This gear drives the centre differential of a radio-controlled car and closes its oil-filled cup. Distances run outward along the axis from the differential's middle.
- Cup: end face at 13 mm, flange 44 mm across and 2.5 thick, bore 28, four M3 threads on a 17.5 mm radius. A rubber gasket lies in its face inside a metal rim.
- Bearing: 15 x 24 x 5 mm, from 17 to 22; inner ring 17.9 mm outside.
- Output stem: 8 mm, sealed by an O-ring of 1.5 mm cord. A side gear's shim, 14 mm across, bears at 11.5.
- Mating gear: 65 teeth, module 1, 20 degrees, face from 8 to 16, centres 58.5 mm apart.
- Peak 7.3 N m; up to 7,700 rpm, greased. 150 a year.

Centres of 58.5 mm with a 65-tooth mate leave 52 teeth. At 7.3 N m the tooth force is 7,300 / 26 = 281 N, about 86 MPa of bending on an 8 mm face. Bending is mild; at this speed wear decides, so I hob the teeth in 16MnCr5 and case-harden them.

Lid, gear and bearing journal are one piece, which saves a joint that could leak or run out. The toothed rim reaches back over the cup's flange, with 0.2 mm of air round it, so the teeth add no length. Some 2.5 mm of steel remains under them.

The 3 mm web seats on the cup's metal rim, which sets the gasket's squeeze. Four M3 countersunk screws pass through it. A 27.85 mm spigot enters the 28 mm bore loosely, since it is hardened but not ground, and the screws' cones centre the gear. A recess 10.5 mm wide and 2 deep holds the O-ring. Only journal and bore are ground.

The part in CadQuery (millimetres):

```python
"""Spur gear."""

import math
import cadquery as cq

CLEAR = {3: 3.4, 4: 4.5, 5: 5.5, 6: 6.6}
SUNK_HEAD = 2.24  # ISO 10642 head, times the thread
DIFF_BEARING = ("6802", 15, 24, 5, 17.9)
DIFF_SEAT = 17  # from the differential's middle to its bearings
MODULE = 1
GEAR_W = 8
BACKLASH = 0.12
SPUR_TEETH = 52
SPUR_RIM = 22.2
DIFF_BORE = 28
DIFF_FLOOR = 11.5
LID_FACE, LID_BACK, LID_SPIGOT, DIFF_SCREW_R = 13, 16, (24, 10.6), 17.5
SPIGOT_PLAY = 0.15  # the spigot is hardened and not ground; the countersunk screws draw it to the middle
STEM_D = 8
DIFF_SEAL_D = 10.5
DIFF_SEAL_T = 2


def polar(radius, angle):
    return radius * math.cos(math.radians(angle)), radius * math.sin(math.radians(angle))


def spur_outline(teeth, z):
    """Involute teeth of 20 degrees; one tooth points along x."""
    pitch_r, pressure = MODULE * teeth / 2, math.radians(20)
    base_r, tip_r, root_r = pitch_r * math.cos(pressure), pitch_r + MODULE, pitch_r - 1.25 * MODULE
    involute = lambda r: math.tan(a := math.acos(min(base_r / r, 1))) - a
    half = lambda r: math.degrees((math.pi * MODULE - BACKLASH) / (4 * pitch_r) + involute(pitch_r) - involute(r))
    low_r = max(base_r, root_r + 0.4 * MODULE)
    mid_r = (low_r + tip_r) / 2
    foot = half(low_r) + math.degrees(0.25 * MODULE / root_r)
    profile = cq.Workplane("XY", origin=(0, 0, z)).moveTo(*polar(root_r, foot - 360 / teeth))
    for k in range(teeth):
        at = 360 * k / teeth
        profile = (
            profile.lineTo(*polar(root_r, at - foot))
            .lineTo(*polar(low_r, at - half(low_r)))
            .threePointArc(polar(mid_r, at - half(mid_r)), polar(tip_r, at - half(tip_r)))
            .lineTo(*polar(tip_r, at + half(tip_r)))
            .threePointArc(polar(mid_r, at + half(mid_r)), polar(low_r, at + half(low_r)))
            .lineTo(*polar(root_r, at + foot))
        )
    return profile.close()


JOURNAL_END = DIFF_SEAT + DIFF_BEARING[3]


def journal(back):
    """Corners from a back face, over the bearing's journal and through the bore, to the O-ring's recess."""
    shoulder, seat = DIFF_BEARING[4] / 2 - 0.2, DIFF_BEARING[1] / 2
    return [
        (shoulder, back),
        (shoulder, DIFF_SEAT),
        (seat, DIFF_SEAT),
        (seat, JOURNAL_END - 0.4),
        (seat - 0.4, JOURNAL_END),
        (STEM_D / 2, JOURNAL_END),
        (STEM_D / 2, DIFF_FLOOR + DIFF_SEAL_T),
        (DIFF_SEAL_D / 2, DIFF_FLOOR + DIFF_SEAL_T),
        (DIFF_SEAL_D / 2, DIFF_FLOOR),
    ]


def lid(rim):
    """A gear that closes the cup: its rim, then its journal and spigot, all below z = 0."""
    outside, (inside, tip) = (DIFF_BORE - SPIGOT_PLAY) / 2, LID_SPIGOT
    spigot = [(inside / 2, DIFF_FLOOR), (inside / 2, tip), (outside, tip), (outside, LID_FACE)]
    points = [(r, -z) for r, z in [*rim, *journal(LID_BACK), *spigot]]
    return cq.Workplane("XZ").polyline(points).close().revolve(360, (0, 0, 0), (0, 1, 0))


DIFF_SCREWS = [polar(DIFF_SCREW_R, 45 + 90 * k) for k in range(4)]

rim, outside = SPUR_RIM, MODULE * SPUR_TEETH
underside = cq.Plane(origin=(0, 0, -LID_BACK), xDir=(-1, 0, 0), normal=(0, 0, -1))  # x is mirrored on it

result = (
    spur_outline(SPUR_TEETH, -JOURNAL_END)
    .extrude(JOURNAL_END)
    .intersect(lid([(rim, LID_FACE), (rim, LID_BACK - GEAR_W), (outside, LID_BACK - GEAR_W), (outside, LID_BACK)]))
    # Clearance holes with seats for ISO 10642 heads
    .copyWorkplane(cq.Workplane(underside))
    .pushPoints(DIFF_SCREWS)
    .cskHole(CLEAR[3], SUNK_HEAD * 3, 90, depth=12)
)
```
